- Closes the underside of a robot's cast base, through which motor and belt are reached.
- The base stands flat on the floor. It has a round recess, 234 mm across and 6 mm deep, with a 213 mm opening in its roof. The ring between them is the sealing face, and can take M4 threads.
- A rubber gasket on that ring is 1 mm thick and must be squeezed evenly to 0.8 mm, which takes about 0.3 MPa.
- Nothing may touch the floor.
- The base is held a few millibar above the booth's air, 5 mbar at most, to keep solvent vapour out. A leak stops the robot.
- It comes off for service, with hand tools.
- 400 a year.

Pressure hardly loads this lid: 5 mbar on the 213 mm opening is 18 N. The gasket and the 6 mm of depth decide its shape.

The stack is 0.8 mm of gasket, the lid, and M4 button heads 2.2 mm high. A 2 mm sheet leaves the heads 1 mm off the floor; a 3 mm sheet would leave nothing.

A thin lid needs its screws close together. I put eighteen on a 223 mm circle, 39 mm apart. Taking the 9.5 mm sealing strip as a beam, it bows 0.04 mm between screws under 0.3 MPa. With twelve screws it would bow 0.2 mm, which is the whole squeeze.

The diameter is 232 mm, for 1 mm of play in the recess. A plain disc of 5052, cut by laser with its 4.5 mm holes and then anodised, needs no other work.

The part in build123d (millimetres):

```python
"""Bottom lid."""

import math
from collections import namedtuple
from build123d import *

CLEAR = {3: 3.4, 4: 4.5, 5: 5.5, 6: 6.6, 8: 9}
Z = Vector(0, 0, 1)
LID_D = 232
LID_T = 2
LID_PCD = 223


def polar(r, angle, centre=(0, 0)):
    return centre[0] + r * math.cos(math.radians(angle)), centre[1] + r * math.sin(math.radians(angle))


def bolt_circle(pcd, n, start=0):
    return [polar(pcd / 2, start + 360 * k / n) for k in range(n)]


def rounded_polygon(corners):
    area = sum(a[0] * b[1] - a[1] * b[0] for a, b in zip(corners, corners[1:] + corners[:1]))
    with BuildSketch() as outline:
        Polygon(*[c[:2] for c in corners[:: 1 if area > 0 else -1]], align=None)
        for u, v, radius in (c for c in corners if len(c) == 3):
            fillet(outline.vertices().sort_by_distance((u, v, 0))[0], radius)
    return outline.sketch


LID_SCREWS = bolt_circle(LID_PCD, 18, 15)
Sheet = namedtuple("Sheet", "t outline rounds windows taps", defaults=((), ()))


def flat(sheet):
    """The outline and openings that the laser cuts."""
    with BuildSketch() as blank:
        if isinstance(sheet.outline, list):
            add(rounded_polygon(sheet.outline))
        else:
            Circle(sheet.outline / 2)
        for d, places in sheet.rounds:
            with Locations(places):
                Circle(d / 2, mode=Mode.SUBTRACT)
        for width, height, radius, places in sheet.windows:
            with Locations(places):
                RectangleRounded(width, height, radius, mode=Mode.SUBTRACT)
    return blank.sketch


BOTTOM_LID = Sheet(LID_T, LID_D, [(CLEAR[4], LID_SCREWS)])
sheet = BOTTOM_LID

with BuildPart() as piece:
    extrude(flat(sheet), amount=sheet.t, dir=Z)
    for m, places in sheet.taps:
        with Locations(places):
            Hole(m / 2)

result = piece.part
```
